Design the hand-turned sleeve that locks a drone's unfolded arm. 12,000 a year.

All lengths run outward from the hinge's flat seat, 53.6 mm across, against which the sleeve tightens. From there stands a nose: a plain collar of 49.1 mm to 3.6 mm, then a right-handed two-start thread, lead 9 mm, 49 mm over the crests and 46.4 at the root, with 30° flanks and crests 1.4 mm wide, ending at 31 mm. The root runs on plain to 35 mm, and from there a cone narrows to 43.8 mm across at 43 mm. The nose is open on one side, where the tube swings in; a shell bonded to the tube closes that side and carries its share of the thread, so the sleeve locks the arm by holding the two together. The arm tube, 40 mm outside, runs on from there; the sleeve slides back on it when unscrewed.

A rubber ring, 50.5 mm outside with a socket 45.1 mm wide and 7 mm deep, goes on the outer end and drags on the tube.

The rotor lifts with up to 128 N, 434 mm from the seat. Hands may be wet or gloved. Our moulds have no unscrewing cores.

The rotor bends the joint by 128 x 0.434 = 56 N m at the seat. The sleeve should bridge the nose's root there, so it seats on the frame and grips the thread beyond it.

I mould it in glass-filled nylon with a plain bore. Without unscrewing cores the thread can't be moulded inside, so a lathe cuts it, ending in a relief 5 mm wide where the tool runs out. The grooves are 49.2 mm across at their bottom, over the nose's 49, and the first 4.5 mm are opened to 49.5 to clear the collar.

Outside it is 55 mm. Thirty flutes, about 0.6 mm deep, give grip to a wet glove and leave 1.9 mm of wall over the relief. That is the weakest section; if the sleeve took all the bending alone, it would see about 14 MPa.

The body is 56 mm long and narrows past the cone to a 40.2 mm bore that guides it on the tube. A spigot of 45 x 7 mm carries the ring.

The part in build123d (millimetres):

```python
"""Lock sleeve. Along z from the hinge's frame. Tightened by hand against that, it bridges the nose's root, and its flanks press the tube into the nose."""

import math
from build123d import *

def tan(angle):
    return math.tan(math.radians(angle))


ADD, CUT, KEEP = Mode.ADD, Mode.SUBTRACT, Mode.INTERSECT
Z = Vector(0, 0, 1)
CORE_DRAFT = 0.6
TUBE_D = 40
FRAME_FRONT = 9
NOSE_D = 49
NOSE_ROOT = 46.4
NOSE_COLLAR = 3.5
NOSE_THREAD_END = 40
SLEEVE_LEAD, STARTS, RIDGE_W, FLANK, THREAD_PLAY, RELIEF_W = 9, 2, 1.4, 30, 0.1, 5
SLEEVE_D = 55
SLEEVE_L = 56
SLEEVE_FLUTES = 30
RING_D = 50.5
RING_L = 10
RING_SEAT = 45
RING_LIP = 3


def polygon(points, plane=Plane.XY):
    """A face through (u, v) or (u, v, corner radius)."""
    face = Face(Wire.make_polygon([p[:2] for p in points]))
    if face.normal_at().Z < 0:
        face = Face(Wire.make_polygon([p[:2] for p in reversed(points)]))
    for radius in {p[2] for p in points if len(p) > 2}:
        corners = [Vector(p[:2]) for p in points if p[2:] == (radius,)]
        face = face.fillet_2d(radius, [v for v in face.vertices() if any((Vector(v) - c).length < 1e-6 for c in corners)])
    return plane * face


def turned(profile, at=(0, 0, 0), way=Z, mode=ADD):
    """Feature: a profile of (radius, length) revolved about an axis."""
    way = Vector(way).normalized()
    out = Plane(at, z_dir=way).x_dir
    add(revolve(polygon(profile, Plane(at, x_dir=out, z_dir=out.cross(way))), Axis(at, way), mode=Mode.PRIVATE), mode=mode)


def post(at, way, d, length, draft=0, mode=ADD):
    """Feature: a round boss that narrows by its draft."""
    turned([(0, 0), (d / 2, 0), (d / 2 - length * tan(draft), length), (0, length)], at, way, mode)


def hole(at, way, d, depth, draft=0):
    post(at, way, d, depth, draft, CUT)


def thread_grooves(deepest, mouth, width, start, end, lead=SLEEVE_LEAD, starts=STARTS):
    """A right-handed groove along z, width wide at its deepest radius."""
    open_w = width + 2 * abs(mouth - deepest) * tan(FLANK)
    section = polygon([(deepest, -width / 2), (mouth, -open_w / 2), (mouth, open_w / 2), (deepest, width / 2)], Plane.XZ)
    turn = Solid.sweep(section, Edge.make_helix(lead, lead, deepest), is_frenet=True)
    pitch = lead / starts
    return [Pos(0, 0, start + pitch * k) * turn for k in range(-starts - 1, int((end - start) / pitch) + 2)]


SLEEVE_BORE, SLEEVE_GROOVE_D, SLEEVE_RELIEF = NOSE_ROOT + 0.3, NOSE_D + 0.2, NOSE_THREAD_END - FRAME_FRONT + 2
SLEEVE_MOUTH, SLEEVE_MOUTH_L, SLEEVE_END = NOSE_D + 0.5, NOSE_COLLAR + 1, SLEEVE_L + RING_L - RING_LIP
SLEEVE_PARTING = 1.8  # the gate's scar stays clear of the hinge's frame
finished = True

r, bore, crest, seat = SLEEVE_D / 2, TUBE_D / 2 + 0.1, SLEEVE_BORE / 2, RING_SEAT / 2
with BuildPart() as sleeve:
    turned([(crest, 0), (r - 0.3, 0), (r, SLEEVE_PARTING), (r - 0.5, 45), (RING_D / 2 - 0.2, SLEEVE_L), (seat, SLEEVE_L), (seat - 0.08, SLEEVE_END),
            (bore, SLEEVE_END), (bore + 0.1, SLEEVE_L - 2), (crest - 0.9, SLEEVE_L - 8), (crest - 0.4, SLEEVE_RELIEF + RELIEF_W)])
    with PolarLocations(r + 0.9, SLEEVE_FLUTES, 180 / SLEEVE_FLUTES):
        hole((0, 0, 50), -Z, 4, 46, CORE_DRAFT)
    if finished:
        with BuildPart(mode=CUT):
            post((0, 0, 0), Z, NOSE_D + 2, SLEEVE_RELIEF + 1)
            add(thread_grooves(SLEEVE_GROOVE_D / 2, crest - 0.3, RIDGE_W + THREAD_PLAY, SLEEVE_LEAD / STARTS / 2, SLEEVE_RELIEF - 1), mode=KEEP)
        turned([(0, 0), (SLEEVE_MOUTH / 2, 0), (SLEEVE_MOUTH / 2, SLEEVE_MOUTH_L, 0.4), (crest, SLEEVE_MOUTH_L), (crest, SLEEVE_RELIEF),
                (SLEEVE_GROOVE_D / 2 + 0.05, SLEEVE_RELIEF), (SLEEVE_GROOVE_D / 2 + 0.05, SLEEVE_RELIEF + RELIEF_W),
                (0, SLEEVE_RELIEF + RELIEF_W)], mode=CUT)

result = sleeve.part
```
